A satellite receiver board needs a holder on a robot's C-rail, 28 mm wide, which runs from left to right under the board and takes M4 nuts anywhere along it; three a year, used outdoors in dry weather, with the top open for access. The board is 53 × 64 × 1.6 mm. Measured from the middle of its front edge, its screw holes lie at ±22, 10.5 and 58.5 mm back; an aerial jack, 6.35 across, points forward and another backward, both at -15 and 3.9 above the board, with mouths 10 mm beyond the front edge and 21 beyond the rear one. Two USB sockets, 9 × 3.2, face forward at 1 and 18, centred at the jacks' height, 2.5 mm beyond the edge; each aerial plug has an 8 mm nut that screws 5 mm on to its jack.

Ports in two walls, bosses and a floor in one small piece, three times a year: I print it in PETG, floor down, without supports under the floor.

The outside is 59 × 80 × 22 mm with 2 mm walls. The front wall's outer face is level with the USB mouths. Both jacks then stand 7.5 mm out, enough for the 5 mm of nut and 2.5 to spare.

The front jack passes through a closed hole, so the board cannot drop straight in. The tray is long enough for it to go in 10 mm further back, with the rear jack in an open notch, and then slide forward into the ports.

Four bosses lift the board 4 mm. With the 4 mm floor they give a 2.9 mm tapping screw 8 mm of plastic. Two M4 holes, 26 mm apart, fix the floor to the rail.

CAD program (build123d, mm):

```python
"""Receiver tray. The origin is the middle of its underside, and the front looks to -Y: the board's front edge lies at Y = -37.5, its upper face at Z = 9.6, and the rail's middle at Y = -10. The front jack goes through a hole and the rear one drops into a notch; both stand out far enough for a plug's nut."""

from build123d import *

CLEAR = {3: 3.4, 4: 4.5, 5: 5.5, 6: 6.6, 8: 9.0}
TAPPING_PILOT = 2.3
TRAY_W, TRAY_L, TRAY_H, TRAY_WALL, TRAY_AT = 59, 80, 22, 2, (-241, 10)
TRAY_FLOOR, TRAY_BOSS_D, TRAY_BOSS_H = 4, 7, 4
TRAY_BOSSES = [(x, y) for x in (-22, 22) for y in (-27, 21)]
TRAY_SCREWS = [(x, -TRAY_AT[1]) for x in (-13, 13)]
TRAY_PORT_Z, TRAY_SMA_X, TRAY_SMA_D, TRAY_USB_X, TRAY_USB = 13.5, -15, 7.5, (1, 18), (10, 5)
UP = (Align.CENTER, Align.CENTER, Align.MIN)
PY = (0, 1, 0)
PZ = (0, 0, 1)


def at(point, z_dir=PZ, x_dir=None):
    return Location(Plane(point, x_dir=x_dir, z_dir=z_dir))


def lifted(points, z):
    return [(x, y, z) for x, y in points]


def holes(points, along, d, depth):
    with Locations(*[at(p, along) for p in points]):
        Cylinder(d / 2, depth, align=UP, mode=Mode.SUBTRACT)


with BuildPart() as tray:
    with BuildSketch():
        RectangleRounded(TRAY_W, TRAY_L, TRAY_WALL)
    extrude(amount=TRAY_H)
    with Locations((0, 0, TRAY_FLOOR)):
        Box(TRAY_W - 2 * TRAY_WALL, TRAY_L - 2 * TRAY_WALL, TRAY_H, align=UP, mode=Mode.SUBTRACT)
    with Locations(*lifted(TRAY_BOSSES, TRAY_FLOOR)):
        Cylinder(TRAY_BOSS_D / 2, TRAY_BOSS_H, align=UP)
    holes(lifted(TRAY_BOSSES, 0), PZ, TAPPING_PILOT, TRAY_FLOOR + TRAY_BOSS_H)
    holes(lifted(TRAY_SCREWS, 0), PZ, CLEAR[4], TRAY_FLOOR)
    holes([(TRAY_SMA_X, -TRAY_L / 2, TRAY_PORT_Z)], PY, TRAY_SMA_D, TRAY_L)
    with Locations((TRAY_SMA_X, TRAY_L / 2, TRAY_PORT_Z)):
        Box(TRAY_SMA_D, 2 * TRAY_WALL, TRAY_H, align=UP, mode=Mode.SUBTRACT)
    with BuildSketch(Plane.XZ.offset(TRAY_L / 2)):
        with Locations(*[(x, TRAY_PORT_Z) for x in TRAY_USB_X]):
            RectangleRounded(*TRAY_USB, 1)
    extrude(amount=-TRAY_WALL, mode=Mode.SUBTRACT)

result = tray.part
```
